The top of a dental scanner's base, over its circuit boards. A stage swings just above it, and users rest a hand on it while loading. Heights are from the bench; x and y from the turntable's axis, in mm.

1. The stage sweeps down to z = 56. On the flat, stay at least 4 below that.
2. Four posts rise from the housing below at (-75, -14), (46, -2), (82, 130), (-75, 158). Each ends in a cup 8 wide and 1.5 deep with its floor at z = 37; an M3 screw comes up through it by 5.5.
3. Two props with 5.5 mm hexagonal tops stand at (-24, 66) and (40, 114), tops at z = 44.35. A motor lies under the left side, from x = -120 to -72 and y = 47 to 89, with its top at z = 48; skin and ribs must clear it.
4. A coloured band meets the edge at z = 48.5. Its tabs, 2 thick, lie underneath, with 8.5 mm holes round the post positions.
5. On the left the surface curves up to the tower's seam at z = 61, x = -111.
6. Plaster dust gets wiped off. Yearly need: 1,500.

The span is over 200 mm each way, and a hand leans on it close under a moving stage. A plain moulded sheet would sag between its corners, so I use a 2.5 mm ABS skin with its top at z = 51 and a grid of ribs below. There are three ribs each way, 1.5 mm thick at the root to limit sink marks on the visible face. They reach down to z = 44.35, and two of their crossings stand on the props, so a load in the middle goes straight down.

Four 8 mm bosses drop into the posts' cups and pass through the band's tabs, which traps the band without screws of its own. Brass M3 inserts in the bosses survive repeated opening; the core runs on past each insert to give the screw room. The top has no holes for dust to enter. The curve up to the tower is part of the same moulding and draws upward with it.

CAD program (CadQuery, mm):

```python
"""Base cover."""

import math
import cadquery as cq

WALL = 2.5
DRAFT = 1
INSERT_D, INSERT_LENGTH = 4, 4
BOSS_D = 8
FACE = (-111, 51, 10)
UNDER = (FACE[0] - WALL, FACE[1] - WALL, FACE[2] + WALL)
BACK = (-154, 3, 20)
SEAM_Z = 61
BEND_X = -92
BEND_LEAN = 2.5
FACE_INSET = 8
BAND_INSET = 7
BASE_FRONT, BASE_REAR, BASE_RIGHT = -46, 191, 113
BASE_PLAN = [(BEND_X, BASE_FRONT, 0), (0, BASE_FRONT, 200), (BASE_RIGHT, -21, 34), (BASE_RIGHT, BASE_REAR, 18), (BEND_X, BASE_REAR, 0)]
BASE_POSTS = [(-75, -14), (46, -2), (82, 130), (-75, 158)]
POST_TOP = 37

PLATE_Z, PLATE_T = 8, 6.35
PLATE_TOP = PLATE_Z + PLATE_T
PILLARS, PILLAR_H = [(-24, 66), (40, 114)], 30  # they carry the base cover where its ribs cross


def outline(plane, corners, inset=0):
    """A closed wire through corners (x, y, radius), the first one sharp, drawn in by inset; the closing edge stays."""
    count, points = len(corners), [cq.Vector(*c[:2]) for c in corners]
    ways = [(points[(k + 1) % count] - points[k]).normalized() for k in range(count)]
    shifts = [inset] * (count - 1) + [0]
    path = plane
    for k in range(count):
        a, b = ways[k - 1], ways[k]
        corner = points[k] + (b * shifts[k - 1] - a * shifts[k]) * (1 / a.cross(b).z)
        if k == 0:
            path = path.moveTo(corner.x, corner.y)
        elif not corners[k][2]:
            path = path.lineTo(corner.x, corner.y)
        else:
            radius = corners[k][2] - inset
            half = math.acos(a.dot(b)) / 2
            start = corner - a * (radius * math.tan(half))
            middle = corner + (b - a).normalized() * (radius * (1 / math.cos(half) - 1))
            end = corner + b * (radius * math.tan(half))
            path = path.lineTo(start.x, start.y).threePointArc((middle.x, middle.y), (end.x, end.y))
    return path.close()


def bend_section(level, y, right=BEND_X):
    """What lies on the outer side of a level, where the base bends up into the tower."""
    x, z, radius = level
    curve = [(x, SEAM_Z, 0), (x + (SEAM_Z - z) * math.tan(math.radians(BEND_LEAN)), z, radius), (right, z, 0)]
    closing = [(right, -20, 0), (BACK[0] - 20, -20, 0), (BACK[0] - 20, SEAM_Z, 0)]
    return outline(cq.Workplane("XZ", origin=(0, y, 0)), curve + closing)


def base_layer(upper, upper_inset, lower, lower_inset):
    """The base between two levels, with its bend up to the seam."""
    plans = [
        outline(cq.Workplane("XY", origin=(0, 0, level[1])), BASE_PLAN, inset).val()
        for level, inset in ((lower, lower_inset), (upper, upper_inset))
    ]
    flat = cq.Workplane(obj=cq.Solid.makeLoft(plans, True))
    stations = [
        (lower, BASE_FRONT + lower_inset),
        (upper, BASE_FRONT + upper_inset),
        (upper, BASE_REAR - upper_inset),
        (lower, BASE_REAR - lower_inset),
    ]
    bend = cq.Workplane(obj=cq.Solid.makeLoft([bend_section(level, y).val() for level, y in stations], True))
    beside = bend_section(lower, BASE_REAR + 40, BASE_RIGHT + 40).extrude(BASE_REAR - BASE_FRONT + 80)
    return flat.union(bend.cut(beside))


def insert_boss(root, tip):
    """A boss that hangs from a cover, cored for an M3 insert."""
    slope = math.tan(math.radians(DRAFT))
    top, core_top = root + 0.5, root - 0.5
    core_r = (INSERT_D - 0.2) / 2
    return (
        cq.Workplane("XZ")
        .polyline([
            (INSERT_D / 2, tip),
            (BOSS_D / 2 - (top - tip) * slope, tip),
            (BOSS_D / 2, top),
            (0, top),
            (0, core_top),
            (core_r - (core_top - tip) * slope, core_top),
            (core_r - INSERT_LENGTH * slope, tip + INSERT_LENGTH),
            (INSERT_D / 2, tip + INSERT_LENGTH),
        ])
        .close()
        .revolve(360, (0, 0, 0), (0, 1, 0))
    )


cover = base_layer(FACE, FACE_INSET, UNDER, BAND_INSET)

boss = insert_boss(UNDER[1], POST_TOP)
for x, y in BASE_POSTS:
    cover = cover.union(boss.translate((x, y, 0)))

rib_bottom = PLATE_TOP + PILLAR_H
for width, depth, centre in [(165, 1.5, (12, y)) for y in (24, *(p[1] for p in PILLARS))] + [(1.5, 150, (x, 84)) for x in (-60, *(p[0] for p in PILLARS))]:  # ribs
    rib = (
        cq.Workplane("XY", origin=(*centre, rib_bottom))
        .rect(width - 0.2, depth - 0.2)
        .workplane(offset=UNDER[1] - rib_bottom)
        .rect(width, depth)
        .loft(ruled=True)
    )
    cover = cover.union(rib)

result = cover
```
